A rodless cylinder has a slot along the top of its 20 mm bore. A strip must seal that slot from inside, and let a moving piston group pass.

Slot, with heights from the bore's crown:
- sloping seats leave the bore at ±4 mm, 0.84 mm below the crown, and rise inward to ±2.7 mm at +0.25;
- steps facing down at +1, from ±2.7 to ±2;
- a neck 4 mm wide up to +2, which then widens at 45° to 5 mm;
- a dust band lies at +3.2.

The strip follows the piston group's curves, dipping 7 mm at 43 mm radius, at up to 1 m/s. It carries 8 bar, with cushion peaks of 15, from 5 to 60 °C. It must stay up when the air is off. The tube is 350 mm long, and each end needs 24 mm more for clamping. 3,000 a year.

One constant section does every job, so it is extruded and cut to length, 400 mm. The straight run alone, 350 + 2 × 24 = 398 mm, would be too short: the dip's four arcs of 23.3° take 4 × 43 × (0.406 − 0.395) = 1.9 mm more, which would leave each clamp about 23 mm. At 400 mm each clamp gets (400 − 1.9 − 350)/2 = 24 mm. The material is polyurethane of 60 Shore D: stiff enough to span the neck, elastic enough for the dip. The fins' tips stand 2 mm from the section's neutral line, so at 43 mm radius the strain is about 5 %.

- The arched underside completes the bore for the piston's seals.
- Feather lips are formed 0.25 mm high, so their seats bend them down and they seal before air arrives.
- Ribs reaching ±2.6 mm bear under the steps. At 8 bar each takes about 0.8 × 5.2/2 = 2.1 N per mm of length.
- Two fins 0.55 mm thick pass through the neck. Their barbs stand 0.3 mm past its edges and hang on the 45° faces when there is no air. The fins end at 2.9 mm, under the dust band.

The web between them is 1.4 mm thick.

The part in CadQuery (millimetres):

```python
"""Seal belt. A straight extrusion, drawn loose: in the slot, the seats bend its lips down. Between the piston seals it dips through the piston group."""

import math
import cadquery as cq

BORE = 20
SLOT_W = 4
LIP_Y = 4  # the sloping seats of the belt's lips leave the bore here
LIP_Z = math.sqrt((BORE / 2) ** 2 - LIP_Y**2) - BORE / 2
STEP_Z = 1
CATCH_Z = 2
BELT_L = 400  # the tube, both clamped ends, and 2 mm that the dip takes up
BELT_T = 1.4
LIP_PRELOAD, LIP_ROOT = 0.25, (2.3, 0.35)  # the seat bends each feather lip down by this much, flush with the bore
RIB_Y, RIB_T = 2.6, 0.45
FIN_Y, FIN_T, FIN_H, BARB = 1.85, 0.55, 2.9, 0.3


def both_sides(half):
    """The points of a half outline, followed by their mirror images."""
    return half + [(-p[0], *p[1:]) for p in reversed(half) if p[0]]


def belt_section():
    """Arched underside, feather lips that air lays on their seats, ribs that bear on the slot's steps, and barbed fins that hold it up without air"""
    tip, neck = (LIP_Y + 0.1, LIP_Z + LIP_PRELOAD), SLOT_W / 2
    rib = [(RIB_Y, STEP_Z - RIB_T), (RIB_Y, STEP_Z)]
    fin = [(FIN_Y, STEP_Z), (neck - 0.1, CATCH_Z - 0.1), (neck + BARB, CATCH_Z + BARB), (FIN_Y, FIN_H), (FIN_Y - FIN_T + 0.1, FIN_H), (FIN_Y - FIN_T, BELT_T)]
    return (
        cq.Workplane("YZ")
        .polyline(both_sides([tip, LIP_ROOT, *rib, *fin]))
        .threePointArc((0, 0), tip)
        .close()
    )


belt = belt_section().extrude(BELT_L / 2, both=True)

result = belt
```
